Base of a hand-operated corner notcher. Datum: the notch's apex, at bench level; y runs back, z up. "Along" and "out" are measured from the two cutting edges, which run back from the apex at 45° to each side.

- Bench: front edge at y 105; M12 bolts at x ±94, y 232 and 332.
- Head: flat seat at z 102; M16 screws at x ±52, y 236 and 326; 10 mm dowels at x ±58, y 281.
- Two lower blades, 160 x 22 x 12 mm: undersides at z 94; M8 screws from below at 25, 80 and 135 along, 11 out; 1 mm of adjustment.
- Backing blocks at z 94: M6 at 58 and 102 along, 32 out.
- Table at z 94: M10 at 180 along, 28 out, and at x 0, y -35.
- Upper blades, 12 mm thick, descend to z 91 inside the edges.
- Square offcuts up to 152 mm must drop out in front of the bench.
- Load: 39 kN down on the blades, the same up through the head.
- Indoor workshop; 1,000 a year.

The base closes the force loop between blades and head, and scrap must fall through its middle. Grey iron GJL-300, sand cast, gives this hollow shape from one pattern and two cores.

The nose follows both cutting edges with walls about 21 mm thick and overhangs the bench. Slanted haunches tie it to the body, since the blade load bends it there. A 45° chute ends at the bench's edge. A second core hollows the mass under the head's seat but stays between the M16 holes.

Deck and pad are milled in one set-up, so blades and head share a reference. The deck is 27 mm thick at the blade screws, whose 10 mm holes give the 1 mm of adjustment. The scrap opening is milled 3 mm outside the cutting edges, so a shifted core cannot foul the upper blades. The nose's inner corners are the place to test at 39 kN.

CAD program (build123d, mm):

```python
"""Base."""

from math import sqrt
from build123d import *

SIDES = (-1, 1)
DRAFT, STOCK, BLEND = 1.5, 3, 5  # of the sand castings
DOWN = (Align.CENTER, Align.CENTER, Align.MAX)
CLEAR = {6: 6.6, 8: 9, 10: 11, 12: 13.5, 16: 17.5}
HEAD_TAP, TABLE_TAP, BLOCK_TAP = (16, 30), (10, 21), (6, 14)
DOWEL_TIGHT = (9.98, 21)
FLOAT_D = 10
WASHER_SEAT = 20
TABLE_T = 12
TABLE_Z = 106
TABLE_SCREW, APEX_SCREW = (180, 28), (0, -35)
DECK_Z, DECK_T, PAD_Z = TABLE_Z - TABLE_T, 27, 102
NOSE_OUT, NOSE_HALF, NOSE_BACK, NOSE_R, WALL = 43, 160, 172, 16, 21
BODY_HALF, BACK, FLANGE_HALF, FLANGE_T = 78, 346, 110, 21
PAD_HALF, PAD_FRONT, HAUNCH = 127, 131, 300  # the haunches lie on |x| + y = HAUNCH and tie the nose to the body
SCRAP_L, SCRAP_OUT, SCRAP_BACK, SKIRT_HALF = 170, 3, 224, 122  # the scrap opening follows the square offcut
CHUTE_LIP, CHUTE_Z = (105, 8), 78  # the chute falls forward at 45 degrees
POCKET_W, POCKET = 64, [(140, 12), (182, 54), (238, 54), (260, 76), (322, 76)]
BENCH_HOLES = [(s * 94, y) for s in SIDES for y in (232, 332)]  # for M12 bolts
HEAD_SCREWS = [(s * 52, y) for s in SIDES for y in (236, 326)]
DOWELS = [(s * 58, 281) for s in SIDES]
BLADE_L, BLADE_GAP = 160, 0.1
LOWER_W, LOWER_PITCH = 22, 55
LOWER_OUT = BLADE_GAP + LOWER_W / 2
UPPER_T = 12
BLOCK_OUT = 32
BLOCK_SCREWS = 44


def on_edge(side, along, out, z=0):
    """A place beside the left (-1) or right (1) cutting edge, with X along the edge."""
    return Rot(0, 0, 45 * side) * Pos(side * along, -out, z)


def plan(side, along, out):
    return tuple(on_edge(side, along, out).position)[:2]


def both_sides(half):
    """The corners of a symmetric outline from those of its right half."""
    return half + [(-x, y) for x, y in reversed(half) if abs(x) > 1e-6]


def nose(out, half, back):
    """A plan that runs parallel to both cutting edges and then straight back."""
    return both_sides([(0, -out * sqrt(2)), (half, half - out * sqrt(2)), (half, back)])


LOWER_SCREWS = [plan(s, BLADE_L / 2 + k * LOWER_PITCH, LOWER_OUT) for s in SIDES for k in (-1, 0, 1)]
BLOCK_HOLES = [plan(s, (BLADE_L + k * BLOCK_SCREWS) / 2, BLOCK_OUT) for s in SIDES for k in SIDES]
TABLE_SCREWS = [plan(s, *TABLE_SCREW) for s in SIDES] + [APEX_SCREW]
SCRAP_EDGE = both_sides([plan(1, -SCRAP_OUT, SCRAP_OUT), plan(1, SCRAP_L, SCRAP_OUT), plan(1, SCRAP_L, -UPPER_T - SCRAP_OUT)]), 6


def outline(corners, radius=0):
    with BuildSketch() as sketch:
        with BuildLine():
            Polyline(corners, close=True)
        make_face()
        if radius:
            fillet(sketch.vertices(), radius)
    return sketch.sketch


def box_corners(x0, x1, y0, y1):
    return [(x0, y0), (x1, y0), (x1, y1), (x0, y1)]


def hole(d, depth=None):
    Hole(d / 2, depth)


def within(edges, *spans):
    """The edges whose middles lie within these spans of |x|, y and z."""
    return [e for e in edges if all(low <= abs(v) <= high for v, (low, high) in zip(e @ 0.5, spans))]


def base_outside():
    """The base as the sand shapes it, with stock under the sole and on deck and pad."""
    half = PAD_HALF + 2 * STOCK
    body = [(half, PAD_FRONT - 2 * STOCK), (half, HAUNCH - half), (BODY_HALF, HAUNCH - BODY_HALF), (BODY_HALF, BACK + 2)]
    with BuildPart() as base:
        for corners, radius, top in (
            (nose(NOSE_OUT, NOSE_HALF, NOSE_BACK), NOSE_R, DECK_Z + STOCK),
            (box_corners(-FLANGE_HALF, FLANGE_HALF, NOSE_BACK - WALL, BACK + 6), 6, FLANGE_T),
            (both_sides(body), 10, PAD_Z + STOCK),
        ):
            with BuildSketch(Plane.XY.offset(-STOCK)):
                add(outline(corners, radius))
            extrude(amount=top + STOCK, taper=DRAFT)
        fillet(within(base.edges(), (BODY_HALF - 2, FLANGE_HALF - 5), (NOSE_BACK, BACK - 20), (FLANGE_T - 1, FLANGE_T + 1)), 3)
    return base.part


def base_cores(beyond=0):
    """The scrap opening with its chute, and the pocket under the pad"""
    sole, rear = Plane.XY.offset(-STOCK - beyond), (SCRAP_L + 1) * sqrt(2)
    (lip_y, lip_z), tip = CHUTE_LIP, (rear - SCRAP_BACK, SCRAP_BACK)
    skirt = nose(NOSE_OUT - WALL, SKIRT_HALF, rear - SKIRT_HALF)[:3]
    with BuildPart() as opening:
        with BuildSketch(sole):
            add(outline(both_sides([*skirt, (0, rear - BLEND)]), 8))
        extrude(amount=DECK_Z - DECK_T - 2 + STOCK + beyond)
        fillet(opening.edges().group_by(Axis.Z)[-1], 3)
        with BuildSketch(sole):
            add(outline(both_sides([(0, 0), (rear / 2, rear / 2), tip]), 10))
        extrude(amount=PAD_Z + 2 * (STOCK + beyond))
        with BuildSketch(Plane.YZ):
            add(outline([(lip_y, -40), (BACK, -40), (BACK, CHUTE_Z), (lip_y + CHUTE_Z - lip_z, CHUTE_Z), CHUTE_LIP], 10))
        extrude(amount=NOSE_HALF, both=True, mode=Mode.SUBTRACT)
        fillet(opening.edges(Select.NEW).sort_by(Axis.Z)[1:], 3)
    with BuildPart() as pocket:
        with BuildSketch(Plane.YZ):
            add(outline([(POCKET[0][0], -40), *POCKET, (POCKET[-1][0], -40)], 12))
        extrude(amount=POCKET_W / 2, both=True)
        fillet(pocket.faces().filter_by(Plane.YZ).edges(), 8)
        split(bisect_by=sole)
    return [opening.part, pocket.part]


with BuildPart() as base:
    add(base_outside())
    add(base_cores(), mode=Mode.SUBTRACT)
    split(bisect_by=Plane.XY)
    split(bisect_by=Plane.XY.offset(PAD_Z), keep=Keep.BOTTOM)
    with BuildSketch(Plane.XY.offset(DECK_Z)):  # leaves the pad 8 above the deck, to close the gap under the machine's finger guard from behind
        Rectangle(2 * NOSE_HALF, 2 * BACK)
        add(outline(box_corners(-PAD_HALF, PAD_HALF, PAD_FRONT, 2 * BACK), 6), mode=Mode.SUBTRACT)
    extrude(amount=PAD_Z - DECK_Z, mode=Mode.SUBTRACT)
    with BuildSketch(Plane.XY.offset(DECK_Z)):  # milled, so that the upper blades clear it wherever the core lay
        add(outline(*SCRAP_EDGE))
    extrude(amount=-DECK_T - STOCK, mode=Mode.SUBTRACT)
    with Locations((0, 0, DECK_Z)):
        with Locations(LOWER_SCREWS):
            hole(FLOAT_D, DECK_T)  # room to set the blade gap
        with Locations(BLOCK_HOLES):
            hole(*BLOCK_TAP)
        with Locations(TABLE_SCREWS):
            hole(*TABLE_TAP)
    with Locations([(x, y, DECK_Z - DECK_T) for x, y in LOWER_SCREWS]):
        Cylinder(WASHER_SEAT / 2, 5, align=DOWN, mode=Mode.SUBTRACT)
    with Locations((0, 0, PAD_Z)):
        with Locations(HEAD_SCREWS):
            hole(*HEAD_TAP)
        with Locations(DOWELS):
            hole(*DOWEL_TIGHT)
    with Locations([(x, y, FLANGE_T) for x, y in BENCH_HOLES]):
        hole(CLEAR[12])

result = base.part
```
